- Four of these, all alike, carry the upper body, screens and head of a reception robot.
- Datum: robot axis and floor, y to the back. Their centres stand at x = ±90, y = 10 and 100.
- Each stands on a steel foot plate, top at 263, over an 8 mm hole that vents it, and ends under a steel top plate at 1,113. Steel cross plates join all four at 400, 760 and 900.
- A cable duct needs x = ±62 free between them.
- Worst load on the group: a guest's lean, 131 N backward at 1,103 high.
- Worst local load: an arm on the front of each forward one, 591 high, brings in 45 N m when the large display is pushed, its weight included.
- Dry indoor air, hidden from view.
- 800 a year.

Two moments size the section. Counted as four separate posts, each takes 131 N × 840 mm / 4 = 27.5 N m from the lean. The display's arm brings 45 N m into a forward one.

Square steel tube, 25 x 25 x 1.5, has a section modulus of about 970 mm³. That gives 28 and about 46 N/mm², far below the 235 of the steel. Stiffness matters more on a robot that people lean on: four free posts would move 2.5 mm at the top, and the welded cross plates reduce that.

A square tube gives flat faces for welding plates and arms. Its inner face lies 77.5 from the middle, so the duct stays clear.

The piece is a straight length of 850 with square ends and no holes. It only needs sawing, one piece fits all four places, and none can be welded in the wrong way round. It is powder coated with the finished frame.

CAD program (build123d, mm):

```python
"""Upright, about its own axis. Its lower end, on the foot plate, is z = 0."""

from build123d import *

SLOT_Z0 = 255
TUBE = 25
TUBE_WALL = 1.5
FOOT_T = 8
FOOT_Z = SLOT_Z0 + FOOT_T
TOP_Z = 1113
CUT = Mode.SUBTRACT


def tube_section():
    with BuildSketch() as tube:
        RectangleRounded(TUBE, TUBE, 2 * TUBE_WALL)
        RectangleRounded(TUBE - 2 * TUBE_WALL, TUBE - 2 * TUBE_WALL, TUBE_WALL, mode=CUT)
    return tube.sketch


with BuildPart() as upright:
    with BuildSketch():
        add(tube_section())
    extrude(amount=TOP_Z - FOOT_Z)

result = upright.part
```
